This bracket joins an aircraft's rotor motor, its arm and the pod that it lands on. Datum: centre of the motor's mounting face, z up, arm toward -x; mm.
- Motor: base 36 across, four M3 at 45° on a 25 circle, four 6 mm air holes between them at radius 13. Its shaft end needs a 12 hole. The spinning bell is 48 across from z 6 up.
- Arm flange: face at x -32, axis at z 6, 31 across, with a recess 25 x 1. From its axis (y, z): M3 threads at (±9.2, 2.5) and (0, 9.5); 3 mm dowels at (±8.5, -4.5), standing 5 out of the recess floor.
- Leads leave the flange at z 0.5 and must go below; three motor leads come up.
- Pod: bore 58.7, with a ledge of 55.2 bore at z -6. M3 screws at -90°, 0° and 90°, z -3, each through an inner flat 27.6 from the pod's axis. Toward the arm, a notch of radius 16.2 round the arm's axis, open at the top.
- Loads: thrust 45 N; landing 250 N up on the ledge and 125 N sideways, 212 below the face.
- Wet air.
- 240 a year.

The sideways landing force acts 218 mm below the arm's axis and twists this joint with 27.3 N m. The two dowels, 17 mm apart, take it at 1.6 kN each. Over 5 mm of a 3 mm pin that is 107 MPa on average, and more near the joint face, so the part is milled from 7075-T6.

A 6 mm disc carries the motor, and its 58 mm rim stands on the pod's ledge. Flats at 27.5 mm give the pod screws square faces, with threads 7 mm deep.

Toward the arm, a heel rises 4 mm and meets a 6.5 mm upright. The heel passes 2 mm under the bell, and the upright 1.5 mm beside it. A pilot centres the upright in the flange, and three countersunk screws keep their heads out of the bell's way.

The arm's leads pass through a 9 mm tunnel under the heel. Two curved windows let the motor leads up and save mass.

CAD program (CadQuery, mm):

```python
"""Motor seat. A disc under the motor, whose rim stands on the pod's ledge; a heel and an upright join it to the arm's flange."""

import math
import cadquery as cq

REACH = 500  # body centre to motor axis
ARM_Z = 218  # arm's axis above the floor
CLEAR = {3: 3.4, 4: 4.5, 5: 5.3, 6: 6.4}
PITCH = {3: 0.5, 4: 0.7}
RUN_OUT = 2  # pitches of tap drill beyond a blind thread
COUNTERSINK_D = 6.8
PIN_HOLE_D = 3.05
LEAD_IN = 0.5
TIP_AT = 437
TIP_L = 31
FLANGE_D = 31
PILOT_D = 25
PILOT_DEPTH = 1
FLANGE_HOLES = [(-9.2, 2.5), (0, 9.5), (9.2, 2.5)]  # y, z
FLANGE_PINS, FLANGE_PIN_L, FLANGE_PIN_DEPTH = [(-8.5, -4.5), (8.5, -4.5)], 12, 7  # two hardened dowels keep the motor seat upright against a landing's twist
SEAT_Z, SEAT_T, SEAT_R, SEAT_FLAT, SEAT_BACK, UPRIGHT_T = 212, 6, 29, 27.5, -22, 6.5
SEAT_WINDOW_AT, SEAT_WINDOW_W, SEAT_WINDOW_ARC, SEAT_RELIEF = 21.25, 7.5, 40, 118
SEAT_CENTRE_D, SEAT_THREAD, SEAT_HEEL_X, SEAT_HEEL_R, SEAT_HEEL_H = 12, 7, -14, 19, 4
TUNNEL_W, TUNNEL_END, TUNNEL_ROOF = 9, -20.5, 2.5  # the leads pass under the heel, out of the bell's reach
UPRIGHT_X, AXIS_Z = TIP_AT + TIP_L - REACH, ARM_Z - SEAT_Z
POD_SCREWS = (-90, 0, 90)
MOTOR_CIRCLE, AIR_HOLE_AT, AIR_HOLE_D = 25, 13, 6  # four M3 on a 25 mm circle, as on 40-size outrunners, and four air holes between them


def sin(a):
    return math.sin(math.radians(a))


def cos(a):
    return math.cos(math.radians(a))


def turned_by(angle, x, y):
    return x * cos(angle) - y * sin(angle), x * sin(angle) + y * cos(angle)


def tap_drill(d):
    return d - PITCH[d]


def drill_depth(d, thread):
    return thread + RUN_OUT * PITCH[d]


def blind_thread(d, depth):
    """The room of a blind tapped hole, from z = 0 down."""
    drill = cq.Workplane("XY").circle(tap_drill(d) / 2).extrude(-drill_depth(d, depth))
    return cq.Workplane("XY").circle(d / 2).extrude(-depth).union(drill)


MOTOR_HOLES = [turned_by(45 + 90 * k, MOTOR_CIRCLE / 2, 0) for k in range(4)]
SPIGOT_X, SPIGOT_R = UPRIGHT_X - PILOT_DEPTH + 0.1, PILOT_D / 2 - 0.05  # the seat's pilot in the flange's recess
SEAT_PIN_DEPTH = FLANGE_PIN_L - FLANGE_PIN_DEPTH + LEAD_IN  # the dowels stop short of their holes' floors
AIR_HOLES = [turned_by(90 * k, AIR_HOLE_AT, 0) for k in range(4)]
SEAT_RELIEFS = [turned_by(side * SEAT_RELIEF, SEAT_WINDOW_AT, 0) for side in (1, -1)]


def seat_plate():
    """A disc with a flat at each of the pod's screws, and a neck toward the arm."""
    bottom = cq.Workplane("XY", origin=(0, 0, -SEAT_T))
    flats = cq.Workplane("XY").box(2 * SEAT_FLAT, 2 * SEAT_FLAT, 4 * SEAT_T)
    neck = bottom.center(SPIGOT_X / 2, 0).rect(-SPIGOT_X, FLANGE_D).extrude(SEAT_T + SEAT_HEEL_H)
    disc = cq.Workplane("XY", origin=(0, 0, -SEAT_T)).circle(SEAT_R).extrude(SEAT_T + SEAT_HEEL_H)
    return disc.intersect(flats).union(neck)


def seat_window(side):
    middle = side * 45
    start, end = middle - SEAT_WINDOW_ARC / 2, middle + SEAT_WINDOW_ARC / 2
    half = SEAT_WINDOW_W / 2
    inner, outer = SEAT_WINDOW_AT - half, SEAT_WINDOW_AT + half
    return (
        cq.Workplane("XY")
        .moveTo(*turned_by(start, outer, 0))
        .threePointArc(turned_by(middle, outer, 0), turned_by(end, outer, 0))
        .threePointArc(turned_by(end, SEAT_WINDOW_AT, half), turned_by(end, inner, 0))
        .threePointArc(turned_by(middle, inner, 0), turned_by(start, inner, 0))
        .threePointArc(turned_by(start, SEAT_WINDOW_AT, -half), turned_by(start, outer, 0))
        .close()
        .extrude(-SEAT_T)
    )


def outer_plane(x=SPIGOT_X):
    return cq.Workplane("YZ", origin=(x, 0, AXIS_Z))


# plate and heel
seat = (
    seat_plate()
    .cut(cq.Workplane("XY").circle(SEAT_HEEL_R).extrude(SEAT_HEEL_H))
    .cut(
        cq.Workplane("XY")
        .box(2 * SEAT_R, 2 * SEAT_R, SEAT_HEEL_H, centered=(False, True, False))
        .translate((SEAT_HEEL_X, 0, 0))
    )
)

# upright, level with the plate's underside
below = (
    cq.Workplane("XY", origin=(0, 0, -SEAT_T))
    .rect(4 * SEAT_R, 4 * SEAT_R)
    .extrude(-FLANGE_D)
)
upright = outer_plane().circle(FLANGE_D / 2).extrude(UPRIGHT_X + UPRIGHT_T - SPIGOT_X).cut(below)
seat = seat.union(upright)
for r, x in ((FLANGE_D / 2, SEAT_BACK), (SPIGOT_R, UPRIGHT_X)):
    seat = seat.cut(outer_plane().circle(FLANGE_D).circle(r).extrude(x - SPIGOT_X))

# tunnel for the leads
seat = seat.cut(
    cq.Workplane("XY", origin=(SPIGOT_X, 0, TUNNEL_ROOF))
    .slot2D(2 * (TUNNEL_END - SPIGOT_X), TUNNEL_W)
    .extrude(-2 * SEAT_T)
)

# holes and windows under the motor
seat = seat.cut(
    cq.Workplane("XY")
    .circle(SEAT_CENTRE_D / 2)
    .extrude(-SEAT_T)
)
for places, d in ((MOTOR_HOLES, CLEAR[3]), (AIR_HOLES, AIR_HOLE_D), (SEAT_RELIEFS, SEAT_WINDOW_W)):
    seat = seat.cut(cq.Workplane("XY").pushPoints(places).circle(d / 2).extrude(-SEAT_T))
for side in (1, -1):
    seat = seat.cut(seat_window(side))

# flange screws and dowels
seat = (
    seat.copyWorkplane(outer_plane(UPRIGHT_X + UPRIGHT_T))
    .pushPoints(FLANGE_HOLES)
    .cskHole(CLEAR[3], COUNTERSINK_D, 90)
)
seat = seat.cut(outer_plane().pushPoints(FLANGE_PINS).circle(PIN_HOLE_D / 2).extrude(SEAT_PIN_DEPTH))

# pod screws
pod_thread = (
    blind_thread(3, SEAT_THREAD)
    .rotate((0, 0, 0), (0, 1, 0), 90)
    .translate((SEAT_FLAT, 0, -SEAT_T / 2))
)
for a in POD_SCREWS:
    seat = seat.cut(pod_thread.rotate((0, 0, 0), (0, 0, 1), a))

result = seat
```
